Needed: the fixed axle of a track idler, 50 a year. The wheel runs on two ball bearings of 25 mm bore, 15 wide, with their outer faces 25.1 mm either side of the middle.

The axle hangs between two fork legs 90 mm apart. A steel cap with a bore of 25.03 slips over each end; its floor is 4.4 thick and lies between axle and leg. An M12 screw comes through each leg and cap and reaches 18 mm into the axle. Oil from the wheel must not get out under the caps; there is room for a 22 x 2 O-ring at 32.6 from the middle.

The track loads the wheel with up to 10.4 kN. On site the axle must slide out by hand once the caps are off, to free bearings and seals.

The axle must slide out through both bearings, so it has one plain diameter and no collar; the caps locate it instead. Its length is 90 - 2 × 4.4 = 81.2 mm.

At 10.4 kN each bearing carries 5.2 kN, 27.4 mm in from the leg. That is 142 Nm, on a section of about 1,490 mm³ beside the tapped hole: 95 MPa. 42CrMo4 takes this with a wide margin, also when a stone makes it a blow.

The piece is turned from bar and then ground to f6: 24.967 to 24.980, nickel plating included. The bearings' bores are 24.990 to 25, so it always slides, with 0.01 to 0.033 of play; at h6 it could be 0.01 tight. The load stands still on the inner rings, so they don't creep on a loose axle. Each end has a groove, 3 wide and 22 in diameter, for the O-ring, and a 2 mm lead-in that lets bearing and cap start easily. The M12 threads are 22 deep, so the screws clamp before they bottom.

The model, in CadQuery:

```python
"""Idler axle."""

import math
import cadquery as cq

T6 = 6.35
PITCH = {5: 0.8, 6: 1, 8: 1.25, 10: 1.5, 12: 1.75, 16: 2, 20: 2.5, 48: 1.5, 50: 1.5}
TAP_DRILL = {5: 4.2, 6: 5, 8: 6.8, 10: 8.5, 12: 10.2, 16: 14, 20: 17.5}
BEAM_W = 130
BEAM_IN = BEAM_W / 2 - T6
ROLLER_W = 110
ROLLER_DISH = 6
AXLE_D = 25
AXLE_THREAD = 22
HUB_STACK = 10.5
AXLE_END = 15.5
ROLLER_SPAN = ROLLER_W / 2 - ROLLER_DISH - HUB_STACK
RING_END = BEAM_IN - 0.25 - ROLLER_SPAN  # from a bearing's outer face to the fork leg
AXLE_RING = 22
AXLE_GROOVE_W = 3
AXLE_GROOVE_AT = 7.5
FORK_IN = 45
IDLER_SPAN = FORK_IN - RING_END


def tan(degrees):
    return math.tan(math.radians(degrees))


def round_piece(*corners):
    """A round piece about Z from half its section (r, z)."""
    return cq.Workplane("XZ").polyline(corners).close().revolve(360, (0, 0, 0), (0, 1, 0))


def both_ways(*corners):
    """Corners (r, z) and their mirror image below z = 0."""
    return [*corners, *[(r, -z) for r, z in corners[::-1]]]


def drilled_depth(d, depth):
    return depth + math.ceil(3 * PITCH[d])


def tapped_hole(d, depth):
    """A blind tapped hole down from z = 0, with its tap drill's point."""
    r, end = TAP_DRILL[d] / 2, drilled_depth(d, depth)
    return round_piece((0, 0), (d / 2, 0), (d / 2, -depth), (r, -depth), (r, -end), (0, -end - r / tan(59)))


def axle_half(span):
    """From the O-ring's groove to the lead-in."""
    r, core, groove, end = AXLE_D / 2, AXLE_RING / 2, span + AXLE_GROOVE_AT - AXLE_GROOVE_W / 2, span + AXLE_END
    return [(r, groove), (core, groove), (core, groove + AXLE_GROOVE_W), (r, groove + AXLE_GROOVE_W), (r, end - 2), (r - 0.8, end)]


span = IDLER_SPAN

half = span + AXLE_END
hole = tapped_hole(12, AXLE_THREAD).translate((0, 0, half))
axle = (
    round_piece(*both_ways(*axle_half(span), (0, half)))
    .cut(hole)
    .cut(hole.mirror("XY"))
)

result = axle
```
